A 220 g disk drive slides 5 mm into its connector, and something must then keep it there, whichever way up the server is carried. It should engage by itself and release to one finger from above.

The drive sits in a sheet-steel tray. Measure y from the drive's connector end when home, z from its side-screw axis, and sideways from the tray wall's outer face. The rear screw's head is 5.5 mm in diameter, stands 1.9 mm out of the wall and rests at y = 90.6. The drive is lowered with that head at y = 95.6 and then slid home. The wall runs from y = 5 to 102.5 and from z = -6.2 to 5.9; it is plain between y = 25 and 85. Outside it 10 mm are free, and above the axis 13 mm. Plan for 100,000 a year.

A spring leaf on the outside of the wall does both jobs. It is stamped from 0.5 mm stainless 301 spring strip and welded to the wall between y = 50 and 60, leaving 40 mm free.

At its end a tab flares outwards at 30 degrees and opens 2.6 mm, more than the head's 1.9 mm. The descending head therefore pushes the leaf aside. When the drive slides home, the head snaps into a window 5.8 mm long, with 0.15 mm at each end. A drive trying to leave pulls the leaf in tension, so it cannot buckle.

The leaf is 9.2 mm high. Bent aside, it rests on the lowered head at the window's far edge, 33.5 mm from the weld. Bending it 1.9 mm there takes about 2.8 N and stresses it to about 245 MPa, low for this strip. The same tab is what the finger pushes outwards. Its bend has an inside radius of 2 mm, four thicknesses, so the hard strip does not crack.

The model, in OpenSCAD:

```openscad
/*
Front disk catch. A leaf on the tray's wall. A screw head rides down its flared tab and snaps into its window.

y is the brief's. The side-screw axis is at z = 14.6 and the wall's outer face at x = -36; outwards is towards -x.
*/

$fn = 96;

HEIGHT = 29;
DISK_HOLES = [14, 90.6];
DISK_HOLE_Z = 3;
DISK_Z = 11.6;
CADDY_HALF = 36;
CADDY_SLOT = 5.9;
DISK_LEAF_T = 0.5;
DISK_LEAF_START = 50;
DISK_LEAF_END = 100;
DISK_LEAF_FLARE = 30;

side = -1;

x = side * (CADDY_HALF + DISK_LEAF_T / 2);
z = DISK_Z + DISK_HOLE_Z;
inside = 4 * DISK_LEAF_T;
outside = inside + DISK_LEAF_T;
middle = inside + DISK_LEAF_T / 2;

// The bend's centre, and the end of the tab's middle line
bend_x = x + side * middle;
bend_z = z + 6 - middle * tan(DISK_LEAF_FLARE / 2);
tip_x = x + side * 4.5 * tan(DISK_LEAF_FLARE);
tip_z = z + 10.5;

bend_steps = ceil($fn * DISK_LEAF_FLARE / 360);

// A point on the bend, at an angle up from its start
function on_bend(radius, angle) =
    [bend_x - side * radius * cos(angle), bend_z + radius * sin(angle)];

// A corner of the tab's end, at an offset from the middle line
function at_tip(offset) =
    [tip_x - side * offset * cos(DISK_LEAF_FLARE), tip_z + offset * sin(DISK_LEAF_FLARE)];

module leaf() {
    translate([0, DISK_LEAF_END, 0])
        rotate([90, 0, 0])
            linear_extrude(DISK_LEAF_END - DISK_LEAF_START)
                polygon([
                    [x - side * DISK_LEAF_T / 2, z - 4.6],
                    for (i = [0 : bend_steps]) on_bend(outside, DISK_LEAF_FLARE * i / bend_steps),
                    at_tip(DISK_LEAF_T / 2),
                    at_tip(-DISK_LEAF_T / 2),
                    for (i = [bend_steps : -1 : 0]) on_bend(inside, DISK_LEAF_FLARE * i / bend_steps),
                    [x + side * DISK_LEAF_T / 2, z - 4.6]
                ]);
}

// The flared tab stays only at the window
module clearance() {
    translate([min(0, 2 * x), 0, z + 4.6])
        cube([abs(2 * x), DISK_HOLES[1] - 4, HEIGHT - (z + 4.6)]);
}

module window() {
    translate([min(0, 2 * x), DISK_HOLES[1], z])
        rotate([90, 0, 90])
            linear_extrude(abs(2 * x))
                offset(r = 1)
                    offset(delta = -1)
                        square([5.8, CADDY_SLOT + 0.3], center = true);
}

difference() {
    leaf();
    clearance();
    window();
}
```
